- Closes the driven end of a two-vane hydraulic actuator that tilts a seat.
- Datum: the actuator's axis at its mounting face; the vanes' middle position lies along X.
- The mounting block has a 95 mm bore, 4 mm deep, and twelve M6 threads on a 112 mm circle, the first 15 degrees from X.
- The barrel, 128 mm outside and 96 mm in bore, begins 10 mm from the datum. The vane chamber begins at 25 mm.
- The rotor's 49.97 mm journal runs through the plate. Its 66 mm hub turns against the inner face, with 0.1 mm of end play in all.
- The 12 mm vanes swing 23 degrees each way between two fixed dividers, each located by a 6 mm pin at X −17.5, Y 36 or X 17.5, Y −36.
- Oil arrives from the upper divider at X 9.9, Y 38.5, for two opposite chambers.
- 10 MPa, with peaks of 12. One a year.

The plate must centre three things on one axis, so I turn it from C45, with a 3 mm pilot for the block, a 15 mm spigot for the barrel and a seat for a 50 mm bronze bush. The spigot's length is held closely, since it helps set the rotor's end play.

A groove round the spigot, between two O-rings, carries oil to both chambers. It opens into each through a 4 mm outlet at 40 mm radius. Over the last 4.5 degrees before the stop the vane closes that outlet, and the trapped oil cushions it.

A ring groove at the hub's rim holds a face seal, and another round the journal holds an O-ring.

Twelve clearance holes pass the tie screws. Even 12 MPa on the whole ring between hub and bore is 46 kN, or 3.8 kN a screw.

CAD program (CadQuery, mm):

```python
"""Pitch front plate."""

from math import cos, hypot, radians, sin
import cadquery as cq

TAPER_D = 95
VANE_D = 128
VANE_BORE = 96
VANE_HUB = 66
VANE_JOURNAL = 50
VANE_FRONT_T = 10
VANE_SPIGOT = 15
VANE_CIRCLE = 112
VANE_SCREWS = 12
VANE_PILOT = 3
VANE_BUSH = (55, 15)
VANE_BUSH_SEAT = 15.5
DIVIDER_PIN, OUTLET_R, OUTLET_PAST_STOP, OUTLET_D, GALLERY, GALLERY_D = (17.5, 36), 40, 7, 4, 3, 90
GROOVE_W, BARREL_GROOVES, JOURNAL_GROOVE = 3.4, (2.9, 12.1), 5  # for 2.5 mm O-rings
HUB_GROOVE_BORE = 58.8
HUB_GROOVE_DEPTH = 3.6
OIL_WAY = 4.8
FEED_Y = 38.5
VALVE_PORT_R = 9.9
PITCH_RANGE = (-2, 42)
PITCH_STOP = (PITCH_RANGE[1] - PITCH_RANGE[0]) / 2 + 1  # the dividers stop the seat one degree past each end of its range
TIGHT = 0.03
CLEARANCE = {3: 3.4, 4: 4.5, 5: 5.5, 6: 6.6, 8: 9, 10: 11, 12: 13.5, 16: 17.5}


def polar(radius, angle):
    return radius * cos(radians(angle)), radius * sin(radians(angle))


def rod(d, z0, z1):
    return cq.Workplane("XY", origin=(0, 0, z0)).circle(d / 2).extrude(z1 - z0)


def sleeve(outside, inside, z0, height):
    """A plain ring, the shape of a groove to be cut"""
    return cq.Workplane("XY", origin=(0, 0, z0)).circle(outside / 2).circle(inside / 2).extrude(height)


def lead_in(body, size, *rims):
    """Chamfers the round edges given as (diameter, height)."""
    return body.edges("%CIRCLE").filter(
        lambda e: any(abs(2 * e.radius() - d) < 0.01 and abs(e.Center().z - z) < 0.01 for d, z in rims)
    ).chamfer(size)


def drill(d, point, way, depth):
    """A blind hole with its conical end, the shape to be cut"""
    point, way = cq.Vector(*point), cq.Vector(*way)
    tip = cq.Solid.makeCone(d / 2, 0, 0.3 * d, point + way * depth, way)
    return cq.Solid.makeCylinder(d / 2, depth, point, way).fuse(tip)


FEED = (VALVE_PORT_R, FEED_Y)


def make_pitch_front_plate():
    """Closes the barrel. A gallery round its spigot, between two O-rings, joins two opposite chambers.

    In the last degrees before a stop the vanes' ends cover the outlets, and the trapped oil cushions them.
    """
    flange = VANE_FRONT_T
    face, gallery = flange + VANE_SPIGOT, flange + VANE_SPIGOT / 2
    outlets = [polar(OUTLET_R, PITCH_STOP + OUTLET_PAST_STOP + turn) for turn in (0, 180)]

    end = (
        rod(VANE_D, 0, flange)
        .union(rod(VANE_BORE - 0.05, 0, face))
        .union(rod(TAPER_D - 0.08, -VANE_PILOT, 0))
    )
    for z in BARREL_GROOVES:
        end = end.cut(sleeve(VANE_D, VANE_BORE - 4, flange + z - GROOVE_W / 2, GROOVE_W))
    end = (
        end.cut(sleeve(VANE_D, GALLERY_D, gallery - GALLERY / 2, GALLERY))
        .cut(rod(VANE_JOURNAL + 0.2, -VANE_PILOT, face))
        .cut(rod(VANE_BUSH[0] - TIGHT, face - VANE_BUSH_SEAT, face))  # seat for an ISO 3547 bush
        .cut(rod(VANE_JOURNAL + 4.05, JOURNAL_GROOVE - GROOVE_W / 2, JOURNAL_GROOVE + GROOVE_W / 2))
    )
    end = lead_in(end, 0.3, (VANE_BORE - 0.05, face), (VANE_BUSH[0] - TIGHT, face))
    end = lead_in(end, 0.6, (VANE_D, 0), (VANE_D, flange), (TAPER_D - 0.08, -VANE_PILOT))
    end = end.cut(sleeve(VANE_HUB, HUB_GROOVE_BORE, face - HUB_GROOVE_DEPTH, HUB_GROOVE_DEPTH))

    for side in (-1, 1):
        end = end.cut(drill(6, (-side * DIVIDER_PIN[0], side * DIVIDER_PIN[1], face), (0, 0, -1), 9))
    for x, y in outlets:
        end = end.cut(drill(OUTLET_D, (x, y, face), (0, 0, -1), VANE_SPIGOT / 2 + 2))
    end = end.cut(drill(OIL_WAY, (*FEED, face), (0, 0, -1), VANE_SPIGOT / 2 + 2))

    # cross holes from the gallery, each begun 1 mm out in the groove
    for x, y in [*outlets, FEED]:
        r, start = hypot(x, y), GALLERY_D / 2 + 1
        end = end.cut(drill(GALLERY - 0.5, (x / r * start, y / r * start, gallery), (-x / r, -y / r, 0), start - r))

    screws = (
        cq.Workplane("XY")
        .polarArray(VANE_CIRCLE / 2, 15, 360, VANE_SCREWS)
        .circle(CLEARANCE[6] / 2)
        .extrude(flange)
    )
    return end.cut(screws)


result = make_pitch_front_plate()
```
